Each side of a robot's shoulder is closed by a domed cover, and this piece keeps splashes out of the joint between them. Measured from the shoulder axis, the flat rim of the casting is symmetrical: a half circle of 59.5 mm radius above, then half-widths of 53.7 mm at 34 below, 49.2 at 68, 49.4 at 102, 51.3 at 132 and 52.9 at the straight lower edge, 162 below. The casting's rim is 5 mm wide and the cover's at least 3.5 mm; 6 mm spigots round the cover's screws, at (±52, −1) and (±42, −154.5), hold the two faces 0.5 mm apart. The cover comes off for repairs, and 4,800 pieces are needed a year.

The spigots already fix the gap at 0.5 mm, so the gasket only has to fill it with a light, even push. I use self-adhesive closed-cell foam 0.8 mm thick. Squeezed to 0.5 mm it gives up 38 % of its height, and it can follow small errors in a coated rim. It sticks to the cover and comes away with it.

The ring follows the rim from 0.5 to 4.5 mm inside the edge. It doesn't show outside, and it still overlaps the cover by 3 mm where that is narrowest.

At each screw a lobe 10.4 mm wide runs in from the edge round a 6.2 mm hole. That leaves 2.1 mm of foam round the spigot, and the four holes place the gasket while it is being stuck down.

It is flat and of one thickness, so a steel-rule die can cut it in one stroke. Left open, the notch between each lower lobe and the side of the ring would be only 1.1 mm wide, and two rules 0.7 mm thick would leave just 0.4 mm of the die's board between them. So foam fills both notches up to 150 mm below the shoulder axis, where they would have opened to 3.4 mm.

The part in FreeCAD (millimetres):

```python
"""Shoulder gasket. Flat, with x across the casting's rim and y up it; the shoulder axis is at x = 0, y = 332"""

import math
import FreeCAD as App
import Part
from FreeCAD import Vector

SHOULDER_HEIGHT = 332
POCKET_DRAFT = math.tan(math.radians(2))
GASKET_T = 0.8
BOSS_R = 5  # round the cover screws
COVER_SPIGOT_D = 6
COVER_PLAY = 0.2
BARREL_R, BASE_TOP, J1_GAP = 83, 168, 1
TRACK_Z = BASE_TOP + J1_GAP
TRACK_T = 1
SKIRT_Z = TRACK_Z + TRACK_T
SKIRT_RISE, SKIRT_POWER, SKIRT_BLEND = 92, 2.5, 16
SHOULDER_R, WAIST_R, WAIST_Z, HEM_R = 59.5, 49.2, 264, 50.8
SHOULDER_RIM = 64
COVER_SCREWS = [(52, SHOULDER_HEIGHT - 1), (-52, SHOULDER_HEIGHT - 1), (42, 177.5), (-42, 177.5)]


def curve(points):
    """A spline through evenly spaced points."""
    spline = Part.BSplineCurve()
    spline.interpolate(Points=points, Parameters=[float(k) for k in range(len(points))])
    return spline.toShape()


def shoulder_depth(y, z):
    """How far the shoulder reaches forward below J2: the round skirt blended into the waisted cheeks."""
    skirt_r = BARREL_R * max(1 - (max(z - SKIRT_Z, 0) / SKIRT_RISE) ** SKIRT_POWER, 0) ** (1 / SKIRT_POWER)
    skirt = math.sqrt(max(skirt_r**2 - y**2, 0))
    flare, hem = max(z - WAIST_Z, 0) / (SHOULDER_HEIGHT - WAIST_Z), max(WAIST_Z - z, 0) / (WAIST_Z - SKIRT_Z)
    cheek = WAIST_R + (SHOULDER_R - WAIST_R) * flare**2 * (2 - flare**2) + (HEM_R - WAIST_R) * hem**2 + (SHOULDER_RIM - abs(y)) * POCKET_DRAFT
    blend = min(0.1 + max(z - SKIRT_Z, 0) / 5, SKIRT_BLEND)
    return max(skirt, cheek) + max(blend - abs(skirt - cheek), 0) ** 2 / (4 * blend)


def shoulder_outline(y, inset, bottom):
    """The shoulder's section across y, laid flat."""
    radius = shoulder_depth(y, SHOULDER_HEIGHT) - inset
    front = [(shoulder_depth(y, z) - inset, z) for z in (bottom + (SHOULDER_HEIGHT - bottom) * k / 28 for k in range(28))]
    front += [(radius * math.cos(t), SHOULDER_HEIGHT + radius * math.sin(t)) for t in (math.pi * k / 32 for k in range(17))]
    points = [Vector(x, z, 0) for x, z in front] + [Vector(-x, z, 0) for x, z in front[-2::-1]]
    return Part.Wire([curve(points), Part.LineSegment(points[-1], points[0]).toShape()])


def plate(wire):
    return Part.Face(wire).extrude(Vector(0, 0, GASKET_T))


def lobe(screw, edge, radius):
    """Round the screw and straight out to the edge."""
    out = (edge - screw).normalize() * radius
    side = Vector(-out.y, out.x, 0)
    return plate(Part.Wire([
        Part.Arc(screw + side, screw - out, screw - side).toShape(),
        Part.LineSegment(screw - side, edge - side).toShape(),
        Part.LineSegment(edge - side, edge + side).toShape(),
        Part.LineSegment(edge + side, screw + side).toShape(),
    ]))


outer, inner = (shoulder_outline(SHOULDER_RIM, inset, SKIRT_Z + inset) for inset in (0.5, 4.5))

lobes = []
for x, z in COVER_SCREWS:
    screw = Vector(x, z, 0)
    edge = outer.distToShape(Part.Vertex(screw))[1][0][0]
    lobes.append(lobe(screw, edge, BOSS_R + 0.2))
for side in (1, -1):  # fills the notches beside the lower lobes, too narrow for a steel-rule die
    lobes.append(Part.makeBox(8, 11, GASKET_T, Vector(side * 46 - 4, SHOULDER_HEIGHT - 150 - 11, 0)))

opening = plate(inner).cut(lobes)
holes = [Part.makeCylinder((COVER_SPIGOT_D + COVER_PLAY) / 2, GASKET_T, Vector(x, z, 0)) for x, z in COVER_SCREWS]
gasket = plate(outer).cut(opening).cut(holes)

result = gasket
Part.show(result)
```
